A toy robot carries a round shield on its left hand that should look like a heavy machine gear and spin when a child flicks it. This part is that gear; it meshes with nothing. It is pushed on a cross axle, 4.76 mm over ribs of 1.84, which turns in the hand. Measured along the axle from the hand's middle, a collar ends at 11.95 mm and a domed cap begins at 20. The cap is 32 mm across, rests on a central hub 7 mm wide, and should be framed by the teeth. Bricks on the arm begin 28 mm from the axle's centre with the elbow half bent; they come nearer as it bends further, and there the gear may end its travel. The arm keeps its pose by small click joints, so stay under 8 g. Edges must suit children's fingers. Yearly need: 50,000.

A gear that only has to look heavy can be mostly air. The rim and hub are 7.8 mm wide, which fills the space between collar and cap, but the web between them is 1.8 mm. About 4.2 cm³ of acetal weighs 4.2 × 1.41 = 5.9 g; a solid disc would add 6.5 g and break the limit.

There are 36 teeth of module 1.08, 41 mm across the tips. They show as a ring about 4.5 mm wide round the 32 mm cap and clear the arm's bricks by 7 mm at half bend. Both faces are bevelled, so the teeth narrow to 3 mm at their tips and have no broad sharp corners.

The hub is 7.2 mm across, which supports the cap's hub, and leaves 1.2 mm of wall round the axle. The cross hole is 0.04 mm tight, so gear and axle spin together. It is injection moulded and parts through the middle of the web.

The part in CadQuery (millimetres):

```python
"""Shield gear. 36 teeth, bevelled on both faces.

The axle runs along z; z = 0 is the gear's middle, 16 mm out from the hand's middle.
"""

import math
import cadquery as cq

PITCH = 8
PLAY = 0.1  # off each face of the gear
BEAM_W = PITCH - 2 * PLAY
AXLE_D = 4.76
AXLE_RIB = 1.84
AXLE_GRIP = 0.04


def cross(grip=0):
    """The section of a cross axle; with grip, of the hole that holds it."""
    return (
        cq.Sketch()
        .rect(2 * AXLE_D, AXLE_RIB - grip)
        .rect(AXLE_RIB - grip, 2 * AXLE_D)
        .circle((AXLE_D - grip) / 2, mode="i")
        .clean()
    )


def mirrored(half):
    """An outline from its +x side."""
    return [*half, *[(-x, y) for x, y in reversed(half)]]


def teeth(module, count, shift=0, backlash=0.06, addendum=1, gap_first=False, z=0):
    """A 20 degree involute outline with rounded roots, and a tooth, or a gap, on +x."""
    pitch_r, angle = module * count / 2, math.radians(20)
    base_r, tip_r, root_r = pitch_r * math.cos(angle), pitch_r + module * (shift + addendum), pitch_r + module * (shift - 1.25)

    def half_tooth(r):
        roll = math.acos(min(base_r / r, 1))
        thickness = module * (math.pi / 2 + 2 * shift * math.tan(angle)) - backlash
        return thickness / 2 / pitch_r + math.tan(angle) - angle - math.tan(roll) + roll

    start = max(base_r, root_r + 0.4 * module)
    flank = [(r, half_tooth(r)) for r in (start + (tip_r - start) * k / 2 for k in range(3))]
    flare = min(0.26 * module / root_r, 0.8 * (math.pi / count - flank[0][1]))
    side = [(root_r, flank[0][1] + flare), (root_r + 0.35 * (start - root_r), flank[0][1] + 0.3 * flare), *flank]
    points = []
    for k in range(count):
        middle = 2 * math.pi * (k + 0.5 * gap_first) / count
        tooth = [(r, middle - half) for r, half in side] + [(r, middle + half) for r, half in reversed(side)]
        points.append([(r * math.cos(a), r * math.sin(a)) for r, a in tooth])
    outline = cq.Workplane("XY", origin=(0, 0, z)).moveTo(*points[0][0])
    for tooth, following in zip(points, points[1:] + points[:1]):
        outline = (
            outline.threePointArc(tooth[1], tooth[2])
            .threePointArc(tooth[3], tooth[4])
            .lineTo(*tooth[5])
            .threePointArc(tooth[6], tooth[7])
            .threePointArc(tooth[8], tooth[9])
            .lineTo(*following[0])
        )
    return outline.close()


tip_r, half = 20.6, BEAM_W / 2
profile = (
    cq.Workplane("XZ")
    .polyline([(r, z) for z, r in mirrored([(half, 0), (half, 3.6), (0.9, 3.7), (0.9, 15.9), (half, 16), (half, tip_r - 2.2), (1.4, tip_r)])])
    .close()
    .revolve(360, (0, 0), (0, 1))
)
axle_hole = cq.Workplane("XY", origin=(0, 0, -PITCH)).placeSketch(cross(AXLE_GRIP)).extrude(2 * PITCH)

result = teeth(1.08, 36, z=-half).extrude(BEAM_W).intersect(profile).cut(axle_hole)
```
